- Purpose: stop a soft silicone neck from widening, so that the metal barb inside it can't pull out.
- The neck has a groove 12 mm across and 2 mm high, its inner corners rounded 0.5 mm. Measured from the groove's lower face, the cup's cone (14.4 mm across) lies below 0 and a soft bead (14.5 mm across) above 2 mm.
- The ring must pass over that bead, whose rubber section is 107 mm², under a push of about 45 N.
- The barb is 9.5 mm across and passes through on the same axis. The neck's wall must squeeze past it. Inside the neck is a rib with a 7.4 mm bore, its underside 0.8 mm below the groove's lower face. The barb bends it down on the way in; a pull drags it up into the ring, where it must jam.
- Pull on the barb: 37.5 N. Assume the rubber turns this into five times as much outward push, summed round the bore.
- It should not stand out beyond cone and bead.
- -40 to 200 °C, against silicone that nicks easily.
- 20,000 a year, at low cost.

The bore follows the groove at 12 mm. Its 113 mm² opening lets the bead's 107 mm² through, and it leaves 1.25 mm round the barb.

An outside diameter of 14 mm keeps the ring just inside cone and bead, with a wall of 1 mm. The outward push of 188 N gives a hoop tension of 188 / 2π = 30 N. Over a section of about 1.9 mm² that is 16 MPa, which is light for PPSU at room temperature. I choose PPSU because it softens only near 220 °C, where acetal would have melted. The margin at 200 °C is small and needs a test.

Injection moulding suits the quantity and the price. Both bore edges are rounded 0.5 mm, which leads the bead in and spares the silicone. The outside drafts half a degree each way from mid-height, so the ring leaves both mould halves and fits either way up.

CAD program (build123d, mm):

```python
"""Neck ring."""

from math import radians, tan
from build123d import *

RING_D = 14
RING_H = 2
RING_BORE = 12  # leaves 1.25 mm round the barb: the neck's wall squeezes through, but not with the rib folded onto it
RING_R = 0.5  # leads the bead in, and can't cut the silicone
RING_DRAFT = 0.5  # both ways from the middle, so the ring fits either way up


def corners(sketch, *places):
    """The corners of a half section at the given (radius, height) places."""
    return [sketch.vertices().sort_by_distance((r, h, 0))[0] for r, h in places]


edge = (RING_D - RING_H * tan(radians(RING_DRAFT))) / 2
with BuildPart() as ring:
    with BuildSketch(Plane.XZ) as section:
        Polygon((RING_BORE / 2, 0), (edge, 0), (RING_D / 2, RING_H / 2), (edge, RING_H), (RING_BORE / 2, RING_H), align=None)
        fillet(corners(section, (RING_BORE / 2, 0), (RING_BORE / 2, RING_H)), RING_R)
    revolve(axis=Axis.Z)

result = ring.part
```
